- Carries one idler roller of a hand-held belt sander and swings with a hinged tail block.
- Tail block: steel, with an end face 22 mm wide and 8 mm thick. The arm joins this face, centred on it. Datum: the centre of the face.
- Idler axle: an M12 bolt square to the arm, 63.5 mm ahead of the datum and 42 mm to one side. A 23 mm spacer seats on one face and a 26 mm nut flange on the other.
- The axle bolt's length allows 5 mm for the arm.
- Load: 300 N on the idler, directed back along the arm, 33 mm from the arm's mid-plane.
- Abrasive dust, dry sites.
- 4,000 a year.

The idler load bends the arm in two directions, so I check the root, where it is only as wide as the block. Out of plane, 300 N x 33 mm is 9.9 N m. On a section 22 x 5 mm that gives 108 MPa. In plane, the 42 mm offset adds 12.6 N m, or 31 MPa. About 140 MPa in all suits S355 steel, which also welds well to the block.

That sum needs a weld through the full 5 mm. With a square end, the 8 mm block would leave a ledge of only 1.5 mm on each side, too little for a sound fillet. So both long edges of the end have a 2 mm bevel, to be filled from both sides. The 1 mm land between them seats the arm on the block, and the weld must melt through it.

The arm is flat, so it is laser cut from 5 mm plate and needs no tooling. The bevels are milled afterwards with a standard 45 degree cutter. It is powder coated after the block is welded on, with the seats of the spacer and the nut and the block's hinge hole masked. Powder under the nut would creep and slacken the axle, and in the hole it would spoil the pin's fit.

From the 22 mm root the outline widens as it turns toward the axle. The turn has a 25 mm radius outside and 15 mm inside, so there is no sharp corner where the bending changes direction. The end is a 14 mm radius round the axle, which supports the whole 26 mm nut flange. The hole is 12.4 mm, an easy fit for the M12 bolt.

CAD program (CadQuery, mm):

```python
"""Swing arm. The brief's datum, the centre of the block's end face, is at (66, -7.5, -2.5) here; x runs ahead and the arm lies from z = -5 to 0."""

from math import acos, atan2, cos, dist, sin
import cadquery as cq

PLATE_T = 5
HORN_R = 14
AXLE_HOLE = 12.4
WELD_BEVEL = 2  # on both long edges of the root, for a weld through the full thickness
ARM_W, ARM_Y, ARM_ROOT, LOWER_IDLER = 22, -7.5, 66, (129.5, 34.5)


def tangent(a, b):
    """The straight run between two circles (x, y, r), which lie on its left, or on its right if r is negative."""
    angle = atan2(b[1] - a[1], b[0] - a[0]) - acos((a[2] - b[2]) / dist(a[:2], b[:2]))
    return [(x + r * cos(angle), y + r * sin(angle)) for x, y, r in (a, b)]


def belt_outline(circles):
    """The outline that runs anticlockwise round circles; a negative radius is an inside corner."""
    runs = [tangent(a, b) for a, b in zip(circles, circles[1:] + circles[:1])]
    outline = cq.Workplane("XY").moveTo(*runs[0][0])
    for (_, end), (following, _) in zip(runs, runs[1:] + runs[:1]):
        outline = outline.lineTo(*end).tangentArcPoint(following, relative=False)
    return outline.close()


ARM_OUTLINE = [(ARM_ROOT + 1, ARM_Y - ARM_W / 2 + 1, 1), (91.5, ARM_Y - ARM_W / 2 + 25, 25), (*LOWER_IDLER, HORN_R),
               (79, ARM_Y + ARM_W / 2 + 15, -15), (ARM_ROOT + 1, ARM_Y + ARM_W / 2 - 1, 1)]

# The bevels are the flanks of a 90 degree wedge that holds the rest of the arm; a chamfer would run on round the whole tangent outline
WEDGE = (
    cq.Workplane("XZ", origin=(ARM_ROOT + WELD_BEVEL - PLATE_T / 2, 0, -PLATE_T / 2))
    .polyline([(0, 0), (100, -100), (100, 100)])
    .close()
    .extrude(100, both=True)
)

result = (
    belt_outline(ARM_OUTLINE)
    .extrude(-PLATE_T)
    .pushPoints([LOWER_IDLER])
    .hole(AXLE_HOLE)
    .intersect(WEDGE)
)
```
